Design the surface that rolls a small drone, hinged behind its left wing.

- Datum: the hinge line's inboard end. The line is 260 mm long.
- Swing: 22° up, 28° down. The wing's rear face stands 0.7 mm ahead of the hinge line.
- It continues the wing's skins: 10 to 11 mm thick at the hinge, 3.2 mm at the trailing edge, which lies 31 to 35 mm behind.
- Hinges: three nylon leaves, 12 wide, 11 long and 1 thick, at 28, 136 and 244 mm, glued in.
- Control horn: a 16 × 18 mm foot below and an equal plate above, centred 49.2 mm out and 13.5 mm aft. A 4.8 mm boss joins them, with 6 mm between the two.
- The pushrod acts 13 mm below the foot with up to 14.7 N.
- Air load at cruise: 0.017 N m about the hinge.
- 2,000 a year.

The air load is small. What could spoil this surface is the pushrod tearing the horn out of it, or the hinges pulling loose.

I use steam-moulded foam at 60 g/l. At servo stall the horn's foot presses with about 14.7 × 13 / 864 = 0.22 MPa, taking 16 × 18² / 6 as its section modulus. A flat pad exactly 6 mm thick lies between foot and plate, so the screw clamps foam and doesn't crush it. A 5 mm hole passes the boss.

The front edge starts 0.7 mm behind the hinge line and slopes back by 24° above and below. With the gap on the wing's side, that lets the surface swing 28° without touching.

Each hinge slit is 12.4 mm wide, reaches 11.3 mm behind the hinge line and follows the middle of the section. From 3 mm behind the line, pads keep 3.3 mm of foam on both faces of the leaf, even where the section is thinner. The mould parts along the middle, with slides for the slits.

The model, in CadQuery:

```python
"""Aileron left, where it stands on the aircraft: x runs to the left wing tip, y aft from the nose, z up from the belly.
The brief's datum, the hinge line's inboard end, lies at (300, 381, 71)."""

import math
import cadquery as cq

WING_ROOT, WING_OUT = (95, 220, 76, 430, 60, 1), (566, 243, 76.5, 397, 73.5, 1)
WING_THICK, WING_CAMBER = 0.107, 0.033
FOAM_EDGE = 3.2  # trailing edges
WING_JOINT = WING_ROOT[0]
AILERON, AILERON_HORN, AILERON_HINGES = [(300, 381), (560, 366)], 46, (28, 136, 244)
HINGE_GAP, HINGE_BEVEL = 0.7, 24
HINGE_WIDTH = 12
HINGE_LEAF = 11
HINGE_THICK = 1
HINGE_PAD = 3.3  # foam on each face of a moving leaf; where the surface is thin it stands a little proud
HORN_THICK, ROD_D = 1.6, 1.6
HORN_EYE, HORN_FOOT, HORN_CORNER, HORN_MIDDLE, HORN_GRIP = 3, (16, 18, 1), 3, 10.5, 6  # the eye lies behind the hinge, the middle of foot and back plate behind the eye; foam between the two
ROD_BEND = 1.6
HORN_ASIDE = ROD_BEND + ROD_D / 2 + HORN_THICK / 2  # the horn stands beside the arm's plane by the rod's bend
BOSS = 4.8


def slope(degrees):
    return math.tan(math.radians(degrees))


def foil_height(row, s, up):
    """Height of the upper (1) or lower (-1) skin at the share s of the chord: a four-digit section with a blunt edge."""
    _, nose_y, nose_z, tail_y, tail_z, share = row
    chord = (tail_y - nose_y) * share
    mean = WING_CAMBER * ((0.8 * s - s * s) / 0.16 if s < 0.4 else (0.2 + 0.8 * s - s * s) / 0.36)
    half = 5 * WING_THICK * (0.2969 * s ** 0.5 - 0.126 * s - 0.3516 * s ** 2 + 0.2843 * s ** 3 - 0.1036 * s ** 4)
    return nose_z + (tail_z - nose_z) * s + chord * mean + up * (chord * half + FOAM_EDGE / 2 * s ** 0.5)


def foil_points(row):
    """(y, z) from the trailing edge over the top, round the nose and back underneath."""
    shares = [((k / 12) ** 2, 1 if k < 0 else -1) for k in range(-12, 13)]
    return [(row[1] + s * (row[3] - row[1]), foil_height(row, s, up)) for s, up in shares]


def foil(row):
    points = [cq.Vector(row[0], y, z) for y, z in foil_points(row)]
    curve = cq.Edge.makeSpline(points, parameters=list(range(len(points))))
    return cq.Wire.assembleEdges([curve, cq.Edge.makeLine(points[-1], points[0])])


def wing_row(x):
    share = (x - WING_ROOT[0]) / (WING_OUT[0] - WING_ROOT[0])
    return tuple(a + (b - a) * share for a, b in zip(WING_ROOT, WING_OUT))


def wing_height(x, y, up):
    row = wing_row(x)
    return foil_height(row, (y - row[1]) / (row[3] - row[1]), up)


# In the hinge frame X lies on the hinge, Y points aft and the horn stands toward -Z.
a, b = (cq.Vector(x, y, (wing_height(x, y, 1) + wing_height(x, y, -1)) / 2) for x, y in AILERON)
length = (b - a).Length
along = (b - a).normalized()
aft = cq.Vector(0, 0, 1).cross(along).normalized()
frame = cq.Plane(origin=a, xDir=along, normal=along.cross(aft))


def skin(x, y, side):
    """Height of the wing's skin over a point of the hinge frame."""
    point = frame.toWorldCoords((x, y, 0))
    return wing_height(point.x, point.y, side) - point.z


# The moving leaves follow the middle of the surface.
rise = sum(skin(AILERON_HINGES[1], 8, side) - skin(AILERON_HINGES[1], -8, side) for side in (1, -1)) / 32
tilt = math.degrees(math.atan(rise))

horn_x, horn_y = AILERON_HORN + HORN_ASIDE, HORN_EYE + HORN_MIDDLE
foot = skin(horn_x, horn_y, -1)
plate = foot + HORN_FOOT[2] / 2 + HORN_GRIP


def horn_block(start, end, play=0.1):
    """The outline of foot and back plate, carried from start to end above the plate."""
    return (
        cq.Workplane("XY", origin=(horn_x, horn_y, plate + start))
        .rect(HORN_FOOT[0] + 2 * play, HORN_FOOT[1] + 2 * play)
        .extrude(end - start)
        .edges("|Z")
        .fillet(HORN_CORNER)
    )


def at_hinges(y):
    return cq.Workplane("XY").pushPoints([(x, y) for x in AILERON_HINGES])


wing_panel = cq.Solid.makeLoft([foil(wing_row(WING_JOINT + 0.1)), foil(WING_OUT)], True)

side = [(HINGE_GAP, 0.8), (HINGE_GAP + 20 * slope(HINGE_BEVEL), 20.8), (80, 20.8)]
blank = (
    cq.Workplane("YZ")
    .polyline([*((y, -z) for y, z in side), *side[::-1]])
    .close()
    .extrude(length)
)

hinge_pads = (
    at_hinges((3 + HINGE_LEAF + 2) / 2)
    .box(HINGE_WIDTH + 4, HINGE_LEAF + 2 - 3, HINGE_THICK + 2 * HINGE_PAD)
    .edges("|Z")
    .fillet(2)
    .rotate((0, 0, 0), (1, 0, 0), tilt)
)

# With foam on both faces of each leaf.
hinge_slits = (
    at_hinges((HINGE_LEAF + 0.3) / 2)
    .box(HINGE_WIDTH + 0.4, HINGE_LEAF + 0.3, HINGE_THICK)
    .rotate((0, 0, 0), (1, 0, 0), tilt)
)
knuckle_room = at_hinges(0).box(HINGE_WIDTH + 0.4, 3.2, 30)

horn_pad = horn_block(-HORN_GRIP, 0)  # the foam that foot and back plate clamp between them
horn_boss = (
    cq.Workplane("XY", origin=(horn_x, horn_y, plate - 10))
    .circle((BOSS + 0.2) / 2)
    .extrude(11)
)

aileron = (
    cq.Workplane(obj=wing_panel.moved(frame.location.inverse))
    .intersect(blank)
    .union(horn_pad)
    .union(hinge_pads)
    .cut(hinge_slits)
    .cut(knuckle_room)
    .cut(horn_block(0, 10))
    .cut(horn_block(-20, -HORN_GRIP))
    .cut(horn_boss)
)

result = cq.Workplane(obj=aileron.val().moved(frame.location))
```
